Cables and an air hose, in a bundle 36 mm across, rise through the hollow waist of a robot, and something fixed must keep them off the turning parts and out of the gear oil. Heights count from the bottom of its seat in the robot's base, a 100 mm H7 bore 26 mm deep. From 27 to 221 mm it stands in a 104 mm bore through the gearbox's fixed output. An oil seal for a 100 mm shaft turns with its lip somewhere between 241 and 253 mm. The waist turns half a revolution each way at up to 130°/s, and the bundle twists inside. 400 a year.

This is a fixed sleeve that also forms the inner wall of the oil space. I turn it from thick mild steel tube and zinc plate it.

The lowest 26 mm are 100.08 mm across, which presses into the base's bore and holds without screws. Above that it is 99.9 mm. That leaves about 2 mm all round inside the gearbox's bore, and as a diameter it suits the seal's lip. At 130°/s the lip slides at only 2.27 × 0.05 = 0.11 m/s.

A turned and plated surface would not suit the lip. Zinc is soft and wears off under it, and turning marks can carry oil past it. So after plating, the outside is plunge-ground through the zinc from 238 mm up to the upper chamfer, to Ra 0.2 to 0.8 µm. I turn it 0.2 mm larger there, so that the grinding clears zinc and marks and ends at 99.9 mm. Soft steel will do there at so low a speed. The ground band is bare, and is greased against rust before the seal goes on.

The tube is 260 mm long and so ends 7 mm above the seal. The bore is 90 mm, and the bundle fills about a sixth of it, so it can twist without jamming. The remaining wall is 5 mm. The ends are chamfered 0.8 mm, which spares the cables, but for the upper outer edge, which leads the seal on. For the seal 0.8 mm is too little: the chamfer would start at 98.3 mm across, where the lip can catch and fold over, and a seal for 100 mm wants a start at about 94.5 mm. So that edge has a smooth chamfer 2.7 mm deep and 4.7 mm long, at 30° to the axis. It still ends 2 mm above the seal.

The model, in OpenSCAD:

```openscad
// Cable tube, upright about z. The bottom of its seat, from which the heights count, is at z = 170.

$fn = 360;

DRIVE = 0.08;
RUNNING = 0.1;
WAIST_Z = 205;
CABLE_TUBE_D = 100;
SEAL_LEAD = [2.7, 4.7];  // depth and length of the chamfer at the upper outer edge, which leads the seal's lip on
// From z = 408 up to that chamfer the outside is plunge-ground after plating, to Ra 0.2 to 0.8 µm, for the lip

start = WAIST_Z - 35;
seat_end = WAIST_Z - 9;
end = 430;
edge = 0.8;

seat_r = (CABLE_TUBE_D + DRIVE) / 2;
r = (CABLE_TUBE_D - RUNNING) / 2;
bore_r = 90 / 2;

skin = [
    [seat_r - edge, start],
    [seat_r, start + edge],
    [seat_r, seat_end],
    [r, seat_end],
    [r, end - SEAL_LEAD[1]],
    [r - SEAL_LEAD[0], end],
];

// From the top down
bore = [
    [bore_r + edge, end],
    [bore_r, end - edge],
    [bore_r, start + edge],
    [bore_r + edge, start],
];

rotate_extrude()
    polygon(concat(skin, bore));
```
